- Props up a cross bar that carries cargo above the floor of a load bed.
- Datum: top of the floor. The underside of the bar is 57 mm above it. The bar is 40 mm wide with rounded edges, which leave a flat of 32 mm.
- Four props stand along the bar, 80 and 240 mm either side of its middle.
- A thin gusset, 35 mm high, joins each prop to the bar on one side.
- The bar is lifted out at times, so the prop stays with the bar and only stands on the floor.
- Load: 300 kg of cargo in all. On a rough track one prop may take the whole 3 kN.
- Wet floor of 2 mm steel sheet. A cross tube, 40 mm wide, is welded under it along the bar, and one side wall of that tube runs below the props' middle.
- 200 a year.

Three kilonewtons on a prop 57 mm long is light work, and buckling is no concern at that length. What matters is that it stands square and does not cut into the floor.

I use round tube, 20 mm outside with a 2 mm wall. Its section is 113 mm², so the whole load on one prop makes 27 MPa. S235 is ample. The same 27 MPa bears on the floor and does not crush it. But 3 kN on so small a ring would bend free 2 mm sheet past its yield: it is the cross tube below that holds the props up, so they must stand over its side wall, as they do here. A solid rod would weigh nearly three times as much for nothing.

At 20 mm it leaves 6 mm of the bar's flat underside free on each side, which is enough for the weld. Round tube also needs no turning into position before the gusset is added.

Two square saw cuts make the part. There is no foot plate, because the prop only stands on the floor and goes out with the bar.

The part in build123d (millimetres):

```python
"""Cradle post."""

from build123d import *

HULL_Z1 = 678
BAR = 40
SHEET = 2
FLOOR_Z = HULL_Z1 + SHEET
CRADLE_Z = 757
CRADLE_POST_D = 20
diameter = CRADLE_POST_D
wall = 2
length = CRADLE_Z - BAR / 2 - FLOOR_Z
start_mitre = 0

with BuildPart() as tube:
    with BuildSketch(Plane.XY.offset(-diameter * bool(start_mitre))):
        Circle(diameter / 2)
        Circle(diameter / 2 - wall, mode=Mode.SUBTRACT)
    extrude(amount=length + diameter * bool(start_mitre))
    if start_mitre:
        split(bisect_by=Plane.XY.rotated((0, -start_mitre, 0)))

result = tube.part
```
